- At least 10 kg of lift is needed in the bow of an underwater vehicle, at depths to 300 m. Twelve a year.
- Datum: front face of a flat bulkhead, on the hull's axis, seen with the top up.
- The part sits against this face. The skin's inside radius is 205 there and 193 at 140 ahead. A locker begins 143 ahead.
- A strut on the axis runs forward through the part. Its foot is 70 across and it is thinner beyond.
- A water probe of 50 diameter runs forward at 61 to starboard and 73 below the axis.
- Two leads with plugs of 16 run forward at 50 to port and 72 below.
- Two M8 rods at radius 170, 68° to each side of the top, hold the part.
- The strut and probe are already fitted when it goes on from the front.

To go on over the strut and probe, the block must be one straight-sided disc with through-holes. That suits a router, and no mould is worth making for twelve. The foam is rigid closed-cell PVC of 250 kg/m³, rated for 300 m and sealed with epoxy after cutting.

The skin narrows to 193 mm at the front, so the disc has a radius of 189 mm over its whole length. A tapered rim would add a little lift and cost a second machining set-up. It is 140 mm long and stops short of the locker.

The holes are 72 mm for the strut's foot, 54 mm for the probe, 24 mm for the leads and 10 mm for the rods. What remains is 14.7 litres, so the lift is 14.7 x 0.775 = 11.4 kg.

The model, in CadQuery:

```python
"""Nose foam."""

import math
import cadquery as cq

PROBE_PORT = (140, 95, 30)
CABLE_WAY = 20
ROD_R = 170
BAY_FOAM_L = 140
NOSE_FOAM_R = 189
STRUT_FOOT_D = 70
SONAR_WAY = (215, 88)
PROBE_D = 50


def polar(clock, r):
    return r * math.sin(math.radians(clock)), r * math.cos(math.radians(clock))


SONAR_DUCT, PROBE_SEAT = polar(-SONAR_WAY[0], SONAR_WAY[1]), polar(-PROBE_PORT[0], PROBE_PORT[1])
BOW_ROD_CLOCKS = (68, 292)
FOAM_ROD_HOLE = 10

result = (
    cq.Workplane("XY")
    .circle(NOSE_FOAM_R)
    .circle(STRUT_FOOT_D / 2 + 1)
    .pushPoints([SONAR_DUCT])
    .circle(CABLE_WAY / 2 + 2)
    .pushPoints([PROBE_SEAT])
    .circle(PROBE_D / 2 + 2)
    .pushPoints([polar(c, ROD_R) for c in BOW_ROD_CLOCKS])
    .circle(FOAM_ROD_HOLE / 2)
    .extrude(BAY_FOAM_L)
)
```
